This part carries a 4 kV electrode plate in front of earthed metal, centres a glass tube and lets hot gas pass. 500 a year.

Datum: its rear seat and the tube's axis.

- Sits in a pocket 76 across and 12 deep, with a 25 mm bore behind.
- Glass tube: 6.5 across, runs right through.
- Gas sleeve: 9.95 outside, 7.2 inside, ends 3 behind the datum. Nitrogen at 350 °C leaves it round the glass and must go on forwards without being throttled.
- Four earthed M4 screws on radius 21, heads 2.2 high, hold this part from the front. Keep 6 mm between heads and plate.
- Plate: rear face at 12, four M3 screws on radius 35 reaching 5 into this part.
- Two high-voltage rods, 6.6 across, at radius 33 left and right, ending at 7. From the right one a contact strip 6 wide runs to the axis at that height.

It must insulate 4 kV beside gas at 350 °C, which is too hot for plastics. Machinable ceramic can be turned, slotted and tapped without firing, so 500 a year need no tooling.

The flange is 75.7 × 12 mm and fills the pocket. A 16 mm neck reaches 12 mm back and takes the gas sleeve in a 10.1 mm bore.

In front of the sleeve a 4 mm web, bored 6.6, centres the glass. A 10 × 4 mm slot through the web opens about 12 mm² beside the glass, more than the 7.5 mm² round it in the sleeve, so the web does not throttle the gas.

The M4 heads sit in 8 mm counterbores, 3 mm above the rear seat. Their tops are 6.8 mm below the plate.

An 8 mm wide slot, floor at 7 mm, runs from the axis out past the right rod for the contact strip. The M3 threads are blind and leave 5 mm of ceramic behind them.

The model, in build123d:

```python
"""Inlet insulator."""

from build123d import *

FWD = (1, 0, 0)
AFT = (-1, 0, 0)
RIGHT = (0, 1, 0)
UP = (0, 0, 1)
ABOVE, BELOW = (Align.CENTER, Align.CENTER, Align.MIN), (Align.CENTER, Align.CENTER, Align.MAX)
CUT = Mode.SUBTRACT
PITCH = {2.5: 0.45, 3: 0.5, 4: 0.7, 5: 0.8, 6: 1, 8: 1.25, 10: 1, 16: 1.5, 22: 1.5, 30: 1.5}
AXIS_Y, AXIS_Z = 60, 303  # the ion axis


def at(point, way=UP, x_dir=None):
    """A place whose z axis looks along way."""
    return Plane(point, x_dir=x_dir or (RIGHT if way[0] else FWD), z_dir=way).location


def ax(x, y=0, z=0):
    """A point, with y and z counted from the ion axis."""
    return (x, AXIS_Y + y, AXIS_Z + z)


def axial(x, turn=0):
    return at(ax(x), FWD) * Rot(Z=turn)


def bolt_circle(x, radius, count, start=45):
    return [axial(x, start + 360 * k / count) * Pos(radius, 0) for k in range(count)]


DEPTH = 600
SHEET = 1.5
FRONT = DEPTH / 2 + SHEET
TUBE_SEAT = 10
CAPILLARY_D = 6.5
INSULATOR_X, INSULATOR_D, INSULATOR_T, SLOT_X, SLOT_L, SLOT_W, TERMINAL_R = 330, 76, 12, 337, 44, 8, 33
WEB, GAS_SLOT = (-1, 3), (4, 10, 2)  # the web centres the capillary; the gas passes in its slot
INSULATOR_SCREWS = bolt_circle(INSULATOR_X + 3, 21, 4)
TERMINALS = [at(ax(FRONT, s * TERMINAL_R), AFT) for s in (-1, 1)]
PLATE_X = INSULATOR_X + INSULATOR_T
PLATE_T = 3
PLATE_SCREWS = bolt_circle(PLATE_X + PLATE_T, 35, 4)


def stepped(z, *steps, bore=0):
    """Cylinders of (diameter, length), one on another from z up."""
    with BuildPart() as p:
        for d, length in steps:
            with BuildSketch(Plane.XY.offset(z)):
                Circle(d / 2)
                if bore:
                    Circle(bore / 2, mode=CUT)
            extrude(amount=length)
            z += length
    return p.part


def within(place, spots):
    """Spots of the product, as the piece at place sees them."""
    return Locations(*[place.inverse() * spot for spot in spots])


def holes(place, spots, d, depth=6):
    with within(place, spots):
        Cylinder(d / 2, depth, align=BELOW, mode=CUT)


def counterbores(place, spots, d, height):
    with within(place, spots):
        Cylinder(d / 2, height, align=ABOVE, mode=CUT)


def tapped(place, spots, d, screw):
    """Blind threads for screws of that length: two pitches of spare thread, two more of core hole."""
    holes(place, spots, d, screw + 2 * PITCH[d])
    holes(place, spots, d - PITCH[d], screw + 4 * PITCH[d])


place = axial(INSULATOR_X)
with BuildPart() as p:
    add(stepped(-12, (16, 12), (INSULATOR_D - 0.3, INSULATOR_T), bore=CAPILLARY_D + 0.1))
    add(stepped(-12, (TUBE_SEAT + 0.1, 12 + WEB[0])), mode=CUT)
    add(stepped(WEB[1], (14, INSULATOR_T)), mode=CUT)
    with BuildSketch(Plane.XY.offset(WEB[0])):
        SlotOverall(GAS_SLOT[1], GAS_SLOT[0], rotation=90)
    with BuildSketch(Plane.XY.offset(SLOT_X - INSULATOR_X)), Locations((SLOT_L / 2, 0)):
        SlotOverall(SLOT_L, SLOT_W)
    extrude(amount=INSULATOR_T, mode=CUT)
    holes(place, INSULATOR_SCREWS, 4.5)
    counterbores(place, INSULATOR_SCREWS, 8, INSULATOR_T)
    holes(place, TERMINALS, 7.2, 50)
    tapped(place, PLATE_SCREWS, 3, 8)

result = p.part
```
